A cabinet switch needs a coupling between its rotor and a removable handle that allows for a wall up to 1 mm out of place either way. Measured outward from a shoulder on the 24 mm rotor, the rotor ends in a cross with 8 mm arms, 16 mm long; the handle's tang, 23.6 mm wide and 6 mm thick, stands at 45° to those arms, with its tip 31.6 to 33.6 mm out and its 14 mm neck beginning 50.2 to 52.2 mm out. The coupling turns 45° each way inside a 29 mm hole about 46 mm out, lets the tang slide free by hand, and carries 250 N × 160 mm = 40 N·m; we build 20,000 a year indoors.

Sockets that slide on both shafts take up the wall's scatter without any adjustment. The sleeve is 49 mm long and floats between the rotor's shoulder and the tang's neck, with 1.2 to 3.2 mm to spare. Each socket is 23 mm deep, with a 3 mm web between them. At the worst, 49 − 33.6 = 15 mm of the tang stays engaged.

Die-cast zinc gives both sockets their form in one shot, drafted from the web outward, and is then bright plated. The ends are 28 mm across, to turn inside the 29 mm hole.

The tang's socket is a cross as well, turned 45° to the rotor's. The sleeve can therefore go on the rotor in any of four positions and still receive the tang. At 40 N·m each half of the tang presses with 40,000 / 17 = 2.4 kN on about 6.5 × 14.4 mm, or 25 MPa.

Flutes between the arms take out the thick corners, so the casting has more even walls.

CAD program (CadQuery, mm):

```python
"""Sleeve. A cross socket in each end, one for the rotor and one for the tang.

Z points outward along the shaft from the sleeve's middle: the rotor's socket
opens at z = -24.5, toward the rotor's shoulder, and the tang's at z = 24.5.
"""

from math import radians, tan
import cadquery as cq

DRAFT = 0.6
RUN = 0.4
SEAT = 0.3
CROSS_D = 24
CROSS_ARM = 8
SLEEVE_D, SLEEVE_L, SLEEVE_WEB, FLUTE_AT, FLUTE_R, FLUTE_L, FLUTE_TIP = 28, 49, 3, 15, 4.1, 14, 8
TANG_T = 6
TANG_ANGLE = 45


def slant(depth):
    return abs(depth) * tan(radians(DRAFT))


half = SLEEVE_L / 2
depth = half - SLEEVE_WEB / 2

sleeve = (
    cq.Workplane("XZ")
    .polyline(
        [
            (0, -half),
            (SLEEVE_D / 2, -half),
            (SLEEVE_D / 2 + slant(half), 0),
            (SLEEVE_D / 2, half),
            (0, half),
        ]
    )
    .close()
    .revolve(360, (0, 0, 0), (0, 1, 0))
)

# flutes that run out to a point
flute = (
    cq.Workplane("XZ")
    .polyline([(0, 0), (FLUTE_R, 0), (FLUTE_R - 0.4, FLUTE_L), (0, FLUTE_L + FLUTE_TIP)])
    .close()
    .revolve(360, (0, 0, 0), (0, 1, 0))
)
flutes = (
    cq.Workplane("XY")
    .polarArray(FLUTE_AT, 45, 360, 4)
    .eachpoint(lambda loc: flute.val().moved(loc))
)

for flip, arm, turn in ((0, CROSS_ARM + SEAT, 0), (180, TANG_T + RUN, TANG_ANGLE)):
    width = arm + 2 * slant(depth)
    cross = (
        cq.Sketch()
        .rect(SLEEVE_D, width)
        .rect(width, SLEEVE_D)
        .clean()
        .vertices(cq.selectors.BoxSelector((-arm, -arm, -1), (arm, arm, 1)))
        .fillet(2)
        .reset()
        .circle((CROSS_D + SEAT) / 2 + slant(depth), mode="i")
    )
    socket = (
        cq.Workplane("XY")
        .placeSketch(cross)
        .extrude(depth, taper=DRAFT)
        .add(flutes)
        .rotate((0, 0, 0), (0, 0, 1), turn)
        .translate((0, 0, -half))
        .rotate((0, 0, 0), (1, 0, 0), flip)
    )
    sleeve = sleeve.cut(socket)

result = sleeve
```
